A touch on top of a robot's head has to be sensed through the plastic, with no opening. This part is the sensing surface for a capacitive touch chip.

The head's inside is close to a ball of 46 mm radius, with its top 108.2 mm above the table on the robot's axis. The wall there is 2.8 mm of polycarbonate. From below, a soft foam ring, 19 mm outside and 11 mm inside, centred on the same axis, pushes the part up against the wall and holds it by adhesive. One thin wire comes up through the ring's middle and is soldered on.

Air between part and wall weakens the signal. Don't invite touches more than 14 mm from the axis, since a hard tap out there can tip the robot over. The head is lifted off for service, so nothing may be fixed to it. It's dry inside, and we need 20,000 a year.

A flat disc would touch the hollow crown only at its edge and leave almost 2 mm of air in the middle, right under the finger. So the electrode is a shallow dish, shaped to the same 46 mm ball.

It is copper, 0.2 mm thick: easy to solder, and thin enough for the foam to settle it against the wall. A die blanks the disc and a press then dishes it.

The diameter of 26 mm gives about 530 mm² facing the finger through 2.8 mm of plastic. Its edge is 13 mm from the axis, inside the 14 mm where a tap is still safe. It also reaches past the 19 mm foam ring all round, so the whole ring bears on it. There is no hole or tag. The wire is soldered to the middle of the underside, inside the ring, and the head lifts away freely.

The model, in CadQuery:

```python
"""Touch electrode. A shallow dish of copper foil; its origin is its apex."""

import math
import cadquery as cq


def tan(degrees):
    return math.tan(math.radians(degrees))


HEIGHT, RADIUS = 111, 43
PROFILE = [(34.3, 0), (37, 12), (39.5, 24), (41.7, 37), (RADIUS, 54.5), (42.2, 69), (39.8, 81), (35.7, 91), (28.9, 100), (19, 107), (0, HEIGHT)]  # radius, height
FOOT_LEAN = 12.5  # of the skin at the table
DOME_WALL = 2.8
ELECTRODE_D, ELECTRODE_T = 26, 0.2


def meridian(depth):
    """The egg's profile, a depth under the skin, in the YZ plane."""
    skin = cq.Edge.makeSpline(
        [cq.Vector(0, r, z) for r, z in PROFILE],
        tangents=[cq.Vector(0, tan(FOOT_LEAN), 1), cq.Vector(0, -1, 0)],
    )
    steps = [k / 40 for k in range(41)]
    return cq.Edge.makeSpline(
        [skin.positionAt(t) + cq.Vector(1, 0, 0).cross(skin.tangentAt(t)) * depth for t in steps],
        tangents=[skin.tangentAt(0), skin.tangentAt(1)],
    )


def crown_sphere():
    """Radius and height of the ball that fits the inside of the crown."""
    apex = HEIGHT - DOME_WALL
    inside = meridian(DOME_WALL)
    edge = min((inside.positionAt(k / 400) for k in range(300, 401)), key=lambda p: abs(p.y - ELECTRODE_D / 2))
    return (edge.y ** 2 + (apex - edge.z) ** 2) / (2 * (apex - edge.z)), apex


radius, _ = crown_sphere()


def on_ball(ball_radius, r):
    """The point of a ball's upper half at a distance r from the axis."""
    return r, math.sqrt(ball_radius ** 2 - r ** 2) - radius


dish = (
    cq.Workplane("XZ")
    .moveTo(0, 0)
    .threePointArc(on_ball(radius, ELECTRODE_D / 4), on_ball(radius, ELECTRODE_D / 2))
    .lineTo(*on_ball(radius - ELECTRODE_T, ELECTRODE_D / 2))
    .threePointArc(on_ball(radius - ELECTRODE_T, ELECTRODE_D / 4), (0, -ELECTRODE_T))
    .close()
    .revolve(360, (0, 0, 0), (0, 1, 0))
)

result = dish
```
